This is the front half-ring of a round floor robot (3.3 kg, 0.3 m/s). It takes knocks and passes them to two switches. Datum: the body's vertical axis and the floor; the nose points to −x.
- Continue the rear housing's skin: radius 170 mm at z 27, leaning in 4.5° up to a rim at z 84. The housing's edge stands at x +1.
- Stroke: 4 mm back, 1.8 mm sideways. The deck's edge has radius 153.4 at z 76 to 78.5.
- Lower strips attach from below at z 27, at radius 165.2 and bearings 97, 124, 166, 194, 228 and 263°.
- Return springs, bore 5.1: y ±46, z 42.5, front ends at x −158.8.
- Switch plungers: tips at x −146.7, y ±42, z 69.5.
- Infrared sensors look out between z 39 and 64: 71 mm wide at the nose, 61 mm wide, narrowing to 56.5 at the top, at 65.5° to each side.
- A brush arm, top at z 33.2, 36.6 wide and reaching 75.3 from its axis to the tip of its round end, pivots at (−113, 42) and swings between bearings 110 and 86°.
- 50,000 a year.

A thin half-ring that hits furniture all day needs toughness and a good skin, so I mould it in PC-ABS with a 2.5 mm wall. The ends stop at x −5, which leaves 6 mm to the housing for a 4 mm stroke. The inner lip under the rim has a radius of 157.5 mm, so the deck's edge catches it just after full stroke.

Its fixings and contact points are moulded on the inside: six bosses with pilot holes for 2.2 mm tapping screws, two 5.3 mm pegs that grip the 5.1 mm springs, and two pushers that end 0.3 mm before the switch plungers, so the switches rest unloaded. A notch up to z 34.4 clears the brush arm by 1.2 mm and is wide enough for its whole swing. The front window sits in a field raised by 0.6 mm. Windows and field need slides from outside, and the bosses and pegs one from inside.

The part in build123d (millimetres):

```python
"""Bumper."""

import math
from build123d import *

DRAFT = 0.7
PIN_DRAFT = 0.55
SKIN_WALL = 2.5
PILOT = 2.4
FINE_PILOT = 1.8
SIDES = (-1, 1)  # left, right


def sin(angle):
    return math.sin(math.radians(angle))


def cos(angle):
    return math.cos(math.radians(angle))


def lean(height, angle=DRAFT):
    return height * math.tan(math.radians(angle))


def polar(radius, angle, at=(0, 0)):
    return at[0] + radius * cos(angle), at[1] + radius * sin(angle)


BODY_R, SKIN_LEAN = 170, 4.5
SEAM_Z = 27
RIM_Z = 84
SHELL_Z = 20.5
BUMPER_END = -5
END_BEVEL = 1.2
BUMPER_BOSS_R, BUMPER_BOSS_TOP = 165.2, 36
LONG_STRIP_SCREWS, SHORT_STRIP_SCREWS = (166, 194, 228, 263), (97, 124)
WINDOW_LOW, WINDOW_TOP, SIDE_WINDOW_ANGLE = 39, 64, 245.5
FRONT_WINDOW = [(-35.5, WINDOW_LOW, 3), (35.5, WINDOW_LOW, 3), (36.5, WINDOW_TOP, 3), (-36.5, WINDOW_TOP, 3)]
SIDE_WINDOW = [(-30, WINDOW_LOW, 4), (31, WINDOW_LOW, 4), (24, WINDOW_TOP, 5), (-32.5, WINDOW_TOP, 4)]
PANEL_LOW, PANEL_CREST, PANEL_TOP, PANEL_RISE, PANEL_BEVEL = 30.5, 34.5, 82.8, 0.6, 1.3  # the bevel's width is in degrees
PANEL = [(30, 26), (32, 28.8), (35, 30.8), (39, 32.3), (44, 33.5), (73, 37.7), (76.5, 38.7), (78.5, 40.3), (79.5, 43), (83, 52)]  # z, and degrees from the nose to its edge
NOTCH_TOP, NOTCH_ANGLE = 34.4, 130
RETURN_Y = 46
RETURN_Z = 42.5
RETURN_FRONT = -158.8
PUSHER_Y = 42
PUSHER_X = -147
SIDE_PIVOT = (-113, 42)
SIDE_ANGLE = 110
BOARD_Z = 65
BOARD_T = 1.6


def outline(corners):
    """A polygon; a third number rounds that corner."""
    with BuildSketch() as sketch:
        points = [corner[:2] for corner in corners]
        area = sum(a[0] * b[1] - b[0] * a[1] for a, b in zip(points, points[1:] + points[:1]))
        Polygon(*(points if area > 0 else points[::-1]), align=None)
        for x, y, radius in (corner for corner in corners if len(corner) > 2 and corner[2]):
            fillet(sketch.vertices().sort_by_distance((x, y, 0))[0], radius)
    return sketch.sketch


def rect(x0, x1, y0, y1, radius=0):
    return outline([(x0, y0, radius), (x1, y0, radius), (x1, y1, radius), (x0, y1, radius)])


def disc(x, y, diameter):
    with BuildSketch() as sketch:
        with Locations((x, y)):
            Circle(diameter / 2)
    return sketch.sketch


def link(a, b, ra, rb=None):
    """Two circles and their outer tangents."""
    rb = rb or ra
    way = math.degrees(math.atan2(b[1] - a[1], b[0] - a[0]))
    turn = math.degrees(math.acos((ra - rb) / math.dist(a, b)))
    with BuildSketch() as sketch:
        with BuildLine():
            first = ThreePointArc(polar(ra, way + turn, a), polar(ra, way + 180, a), polar(ra, way - turn, a))
            second = ThreePointArc(polar(rb, way - turn, b), polar(rb, way, b), polar(rb, way + turn, b))
            Line(first @ 1, second @ 0)
            Line(second @ 1, first @ 0)
        make_face()
    return sketch.sketch


def prism(sketch, z0, z1, angle=DRAFT):
    """The sketch at z0, extruded to z1; the sides lean in by the angle, or out if it is negative."""
    with BuildPart() as part:
        with BuildSketch(Plane.XY.offset(z0)):
            add(sketch)
        extrude(amount=z1 - z0)
        if angle:
            draft(part.faces().filter_by(Plane.XY, reverse=True), Plane((0, 0, z0), z_dir=(0, 0, z1 - z0)), angle)
    return part.part


def turned(profile, at=(0, 0), start=0, sweep=360):
    """A profile of (radius, z) revolved about an upright axis."""
    with BuildPart() as part:
        with BuildSketch(Plane.XZ.rotated((0, 0, start))):
            add(outline(profile))
        revolve(axis=Axis.Z, revolution_arc=sweep)
    return Pos(*at) * part.part


def pilot(x, y, z0, z1, diameter=PILOT, angle=PIN_DRAFT):
    """A hole from z0 to z1 with a lead-in at its mouth."""
    way = math.copysign(0.3, z1 - z0)
    return turned([(0, z0), (diameter / 2 + 0.3, z0), (diameter / 2, z0 + way), (diameter / 2 - lean(abs(z1 - z0 - way), angle), z1), (0, z1)], (x, y))


def along(sketch, x0, x1, angle=0):
    """A front view (y, z) extruded along x."""
    return Plane.YZ.location * prism(sketch, x0, x1, angle)


def across(sketch, y0, y1, angle=0):
    """A side view (x, z) extruded along y."""
    return Plane.XZ.location * prism(sketch, -y0, -y1, angle)


def mirrored(*solids):
    """The solids and their images on the other side of the robot."""
    return [*solids, *(solid.mirror(Plane.XZ) for solid in solids)]


def join(*solids):
    add(list(solids))


def cut(*solids):
    add(list(solids), mode=Mode.SUBTRACT)


def keep(solid):
    add(solid, mode=Mode.INTERSECT)


def skin(z):
    return BODY_R - lean(z - SEAM_Z, SKIN_LEAN)


RIM = [(skin(RIM_Z), RIM_Z, 1.2), (162.7, RIM_Z, 0.8), (161.7, 80.4)]
UNDER_RIM = (skin(74.5) - SKIN_WALL, 74.5)
UNDER_LIP = [(157.5, 76.8), (162.3, 76.4), UNDER_RIM]
BOSS_CONE = [(160, BUMPER_BOSS_TOP - 1), (170, BUMPER_BOSS_TOP)]


def panel():
    """The raised field round the front window. Its bevelled edge sweeps up the cheeks and out into the rim."""
    brow = PANEL_TOP - 1.3
    layer = turned([(skin(PANEL_LOW) - 0.4, PANEL_LOW), (skin(PANEL_LOW), PANEL_LOW), (skin(PANEL_CREST) + PANEL_RISE, PANEL_CREST),
                    (skin(brow) + PANEL_RISE, brow), (skin(PANEL_TOP), PANEL_TOP), (skin(PANEL_TOP) - 0.4, PANEL_TOP)], start=120, sweep=120)
    with BuildPart() as field:
        for z, angle in PANEL:
            cheek = [polar(skin(z) + rises * PANEL_RISE, 180 - angle + rises * PANEL_BEVEL) for rises in (-1, 2)]
            with BuildSketch(Plane.XY.offset(z)):
                add(outline([(x, side * y) for side in SIDES for x, y in [*cheek, (-200, 60)][::side]]))
        loft(ruled=True)
    return layer & field.part


def flank(angle, corners):
    """Corners of (sideways, z) on the left wall at that bearing, as they are seen from the side."""
    return outline([(skin(z) * cos(angle - math.degrees(math.asin(s / skin(z)))), z, *radius) for s, z, *radius in corners])


def through_front(sketch, angle=0):
    return along(sketch, -155, -180, angle)


def through_flank(sketch, angle=0):
    return across(sketch, -105, -180, angle)


def side_point(x, y, swing=0):
    """A point of the side arm, seen from above."""
    return polar(y, SIDE_ANGLE - swing + 90, polar(x, SIDE_ANGLE - swing, SIDE_PIVOT))


def arm_notch():
    """The opening in bumper and strip through which the side arm reaches out."""
    return outline([side_point(10, 23.5), polar(140, NOTCH_ANGLE), polar(200, NOTCH_ANGLE), side_point(85, 23.5)])


def end_bevels(x, way):
    """The bevels on the outer edges at the gap between bumper and housing; way points into the piece."""
    with BuildPart() as bevel:
        for z in (SHELL_Z, RIM_Z):
            with BuildSketch(Plane.XY.offset(z)):
                add(outline([(x + way * (lean(z - SHELL_Z) + a), skin(z) - b) for a, b in ((END_BEVEL + 1, -1), (-1, -1), (-1, END_BEVEL + 1))]))
        loft(ruled=True)
    return mirrored(bevel.part)


SWITCH_T = 5.8

with BuildPart() as bumper:
    join(turned([(BODY_R, SEAM_Z), *RIM, (160, 78.3), (157.5, 78.2), *UNDER_LIP, (BODY_R - SKIN_WALL, SEAM_Z)], start=90, sweep=180))
    keep(across(outline([(-200, 20), (BUMPER_END, 20), (BUMPER_END - lean(64), RIM_Z + 0.1, 5), (-200, RIM_Z + 0.1)]), -200, 200))
    cut(*end_bevels(BUMPER_END, -1))
    join(panel())
    boss = prism(link((BUMPER_BOSS_R, 0), (166.5, 0), 2.3), SEAM_Z, BUMPER_BOSS_TOP + 1, -DRAFT)
    boss &= turned([(170, SEAM_Z), (160, SEAM_Z), *BOSS_CONE], start=-5, sweep=10)
    screws = LONG_STRIP_SCREWS + SHORT_STRIP_SCREWS
    join(*[Rot(0, 0, angle) * boss for angle in screws])
    seat = along(disc(RETURN_Y, RETURN_Z, 6.4), RETURN_FRONT - 2.6, RETURN_FRONT, 1)
    peg = along(disc(RETURN_Y, RETURN_Z, 5.3), RETURN_FRONT, RETURN_FRONT + 3, 1)  # grips the spring's end coil
    switch_z = BOARD_Z + BOARD_T + SWITCH_T / 2
    pusher = along(rect(PUSHER_Y - 3.5, PUSHER_Y + 3.5, switch_z - 1, switch_z + 1), -159.9, PUSHER_X, DRAFT)
    join(*mirrored(seat, peg, pusher))
    cut(*[pilot(*polar(BUMPER_BOSS_R, angle), SEAM_Z, BUMPER_BOSS_TOP - 2.2, FINE_PILOT) for angle in screws])
    cut(through_front(outline(FRONT_WINDOW)), *mirrored(through_flank(flank(SIDE_WINDOW_ANGLE, SIDE_WINDOW))), prism(arm_notch(), SEAM_Z, NOTCH_TOP))

result = bumper.part
```
